Every servo motor leaves the line with its own data: type, serial number and ratings. They need a durable label on the housing's side.

- Surface: painted aluminium, crowned to a 400 mm radius across the shaft direction and straight along it.
- Free field: 67 mm along the shaft and 57 mm across, bounded by housing joints and recessed corners.
- Text differs on each of the 30,000 motors a year.
- The surface reaches about 74 °C; splashing water and wiping are normal.
- It must lie flat without lifting at the edges.

Since each label carries different data, the laser that marks it also cuts it out of adhesive polyester film. No die is needed, and text and outline stay in register.

It measures 40 x 57 mm, with the long side along the shaft. That uses most of the 67 mm length and keeps the edges off both joints. Across the crown, the surface falls only 0.5 mm from the middle to each long edge. Film 0.1 mm thick follows that easily, because it bends in one direction only.

Corners of 1.5 mm radius leave no sharp point for a cloth or water jet to lift.

The model, in build123d:

```python
"""Rating label."""

from build123d import *

CROWN_R = 400  # of the housing's side, under the label
FILM_T = 0.1
RATING_W = 40
RATING_L = 57
LABEL_R = 1.5


def rating_outline():
    with BuildSketch() as sketch:
        RectangleRounded(RATING_W, RATING_L, LABEL_R)
    return sketch.sketch


shape = rating_outline()

with BuildPart() as label:
    with BuildSketch(Plane.XZ):
        with Locations((0, -CROWN_R)):
            Circle(CROWN_R + FILM_T)
            Circle(CROWN_R, mode=Mode.SUBTRACT)
    extrude(amount=RATING_L, both=True)
    extrude(shape, 2, both=True, mode=Mode.INTERSECT)

result = label.part
```
